Background: a robotic hand on a pedestal is joined to its steel base by one short post. Heights count from the top of the base, on the post's axis.

- Below: a 12 mm H7 bore, 15 mm deep. An M6 screw rises through it and its tip ends 5 mm below the datum.
- A 3 mm hole in the base, 10 mm behind the axis, is there to fix the post's direction.
- Around the post: a pedestal deck with a 27 mm hole.
- Above: the hand's frame, a 3 mm plate 14 mm wide. Its back face is 0.8 mm in front of the axis, its lower edge at 4.5 mm, and its two M3 x 8 screws at 8 and 14 mm.
- Load: 30 N, forward or back, 196.5 mm up.
- Clean indoor use, 20 a year.

Nearly everything here is round about one axis, so the post is turned from 6061-T6 in two chuckings, then milled once for the frame and anodised.

The spigot is 11.98 mm wide and 14 mm long, 1 mm short of the bore's depth, so the M6 screw pulls the flange onto the base. The screw has 9 mm of thread, one and a half diameters.

The flange is 26 mm wide and 4 mm thick. That just passes the deck's hole, and leaves room beside the 16 mm post for a pressed 3 mm pin at 10 mm.

From 4.5 mm up, the front is milled away to 0.8 mm before the axis. The frame lies on that flat and stands on the ledge, so its screws needn't carry its weight. The weakest section is at the lower screw's hole, where 30 N x 188.5 mm on some 84 mm³ gives about 67 MPa. The post ends at 18 mm, 4 mm above the upper screw.

The model, in CadQuery:

```python
"""Wrist post."""

import math
import cadquery as cq

WASHER_T = 0.5
EYE_R = 3.2  # from the hand's hinges, which set how far the frame lies before the axis
LUG_T = 3.5
LUG_FRONT = LUG_T - EYE_R
PLATE_BACK = LUG_FRONT + WASHER_T
SPIGOT, SPIGOT_L, SPIGOT_PLAY, LEAD_IN = 12, 14, 0.02, 0.5  # H7/g6
FLANGE, FLANGE_H, WRIST_D, WRIST_STEP, WRIST_H = 26, 4, 16, 4.5, 18
WRIST_SCREWS = (8, 14)
CLOCK_PIN = 3
CLOCK_R = 10
M6 = 6
M6_DRILL = 14.5


def blind(d, start, depth, drill=None):
    """A drilled hole with the drill's point."""
    r = (drill or d) / 2
    tip = r * math.tan(math.radians(31))
    profile = [(0, 0), (d / 2, 0), (d / 2, depth)]
    if r < d / 2:
        profile.append((r, depth))
    profile.append((0, depth + tip))
    return (
        cq.Workplane("XZ", origin=start)
        .polyline(profile)
        .close()
        .revolve(360, (0, 0), (0, 1))
    )


post = (
    cq.Workplane("XY")
    .circle((SPIGOT - SPIGOT_PLAY) / 2)
    .extrude(-SPIGOT_L)
    .union(cq.Workplane("XY").circle(FLANGE / 2).extrude(FLANGE_H))
    .union(cq.Workplane("XY").circle(WRIST_D / 2).extrude(WRIST_H))
    .faces("<Z or >Z")
    .edges()
    .chamfer(LEAD_IN)
)

flat = (
    cq.Workplane("XY", origin=(0, -20, WRIST_STEP))
    .box(40, 20 - PLATE_BACK, 30 - WRIST_STEP, centered=(True, False, False))
)
clock_hole = cq.Workplane("XY").center(0, CLOCK_R).circle((CLOCK_PIN - 0.02) / 2).extrude(FLANGE_H)
screw_holes = (
    cq.Workplane("XZ", origin=(0, -PLATE_BACK, 0))
    .pushPoints([(0, high) for high in WRIST_SCREWS])
    .circle(3 / 2)
    .extrude(-WRIST_D)
)

result = (
    post.cut(flat)
    .cut(blind(M6, (0, 0, -SPIGOT_L), M6_DRILL, M6 - 1))
    .cut(clock_hole)
    .cut(screw_holes)
)
```
